- Job: one of two plates that form a fixed leg for the last wheel of a rubber track, and also hold the track's tensioner.
- Datum: the wheel's 8 mm axle; distances aft and up.
- The leg is clamped between frame plates 16 mm apart, on three spacers at 24/48, 44/52 and 28/92. Each has an 11 mm collar, 10 mm long, and 6 mm ends that locate the leg.
- Two M3-tapped spacers hold the pair together at 15/32.5 and 31.5/27.5.
- Tensioner's nut: a block 15.5 mm wide, 16 high and 5 thick, centred 77 up. Its front face rests 30 aft and may float 2 mm further aft. A 15 mm spring, 18 long, pushes it from in front. Behind it, the block that the tension screw pushes, 15 mm wide and 18 high, comes forward to 40 aft.
- The track presses the nut forward with up to 600 N, shared by both plates.
- The track's guide horns pass 17 mm below the axle.
- Rain and mud; 600 plates a year.

The 10 mm collars in a 16 mm frame leave 3 mm for each plate, and at that thickness the leg fills the frame and is clamped solid with it. I laser-cut it from aluminium 6061-T6 and powder coat it.

Three 6.1 mm holes fit the spacers' ends and fix the leg's place. The axle gets 8.1 mm, and the foot ends about 10 mm below it, clear of the horns. Powder coat, at 0.06 to 0.08 mm a wall, would close these four holes to less than 6 and 8 mm, so they must be plugged for coating. The two M3 holes are countersunk on the outer face.

The nut stands in a slot 16.5 mm high and 7 long: its own 5 mm plus the 2 mm of float. A window 12 mm high and 18 long opens in front of it for the spring, whose sides bulge into it. The step between slot and window is the nut's hard stop. It bears on about 2 mm above and below, some 11 mm² a plate, so 300 N gives 27 MPa.

The model, in CadQuery:

```python
"""Mirrored leg plate. x is aft and y up, with the wheel's axle at (190, 38); the outer face is at z = -3."""

import cadquery as cq

clear = {3: 3.4, 4: 4.5, 5: 5.5, 6: 6.6}  # clearance holes
belt_t = 4
cleat_h = 5.5
pip_h = 0.3
wheel_d = 57
wheel_sink = 0.3  # into the rubber
wheel_z = pip_h + cleat_h + belt_t + wheel_d / 2 - wheel_sink
idler_at = (292, 115)
last_wheel_at = (190, wheel_z)
leg_bolts, leg_ties = [(214, 86), (234, 90), (218, 130)], [(205, 70.5), (221.5, 65.5)]
arm_gap = 10
plate_gap = 16
leg_t = (plate_gap - arm_gap) / 2  # the leg fills the frame, and is clamped with it
pilot_hole = 6.1
cut_play = 0.5  # in laser-cut slots
axle_hole = 8.1
abutment_y, abutment_h, abutment_t = 220, 16, 5  # its front face
recoil = 2
recoil_l = 18
recoil_window = 12
countersink_d = 6.8

# corners (x, y, radius)
corners = [
    (178, 37.5, 7), (192, 25.5, 8), (228, 60, 20), (244, 94, 7), (229.5, 102, 3),
    (229.5, 127, 6), (222, 136, 6), (213, 136, 6), (198, 122, 4), (198, 66, 30),
]

leg = cq.Workplane("XY").polyline([(x, y) for x, y, r in corners]).close().extrude(-leg_t)
for x, y, r in corners:
    leg = leg.edges(cq.selectors.NearestToPointSelector((x, y, -leg_t / 2))).fillet(r)

leg = (
    leg.faces(">Z").workplane(origin=(0, 0, 0))
    .pushPoints(leg_bolts).hole(pilot_hole)
    .faces(">Z").workplane(origin=(0, 0, 0))
    .pushPoints([last_wheel_at]).hole(axle_hole)
)

# the abutment's slot, and the window in front of it
abutment_at = (abutment_y, idler_at[1])
slot_l = abutment_t + recoil
leg = (
    leg.faces(">Z").workplane(origin=(0, 0, 0))
    .moveTo(abutment_at[0] + slot_l / 2, abutment_at[1])
    .rect(slot_l, abutment_h + cut_play).cutThruAll()
    .faces(">Z").workplane(origin=(0, 0, 0))
    .moveTo(abutment_at[0] - recoil_l / 2, abutment_at[1])
    .rect(recoil_l, recoil_window).cutThruAll()
)

# countersunk on the outer face, where the workplane's y points down
result = (
    leg.faces("<Z").workplane(origin=(0, 0, 0))
    .pushPoints([(x, -y) for x, y in leg_ties])
    .cskHole(clear[3], countersink_d, 90)
)
```
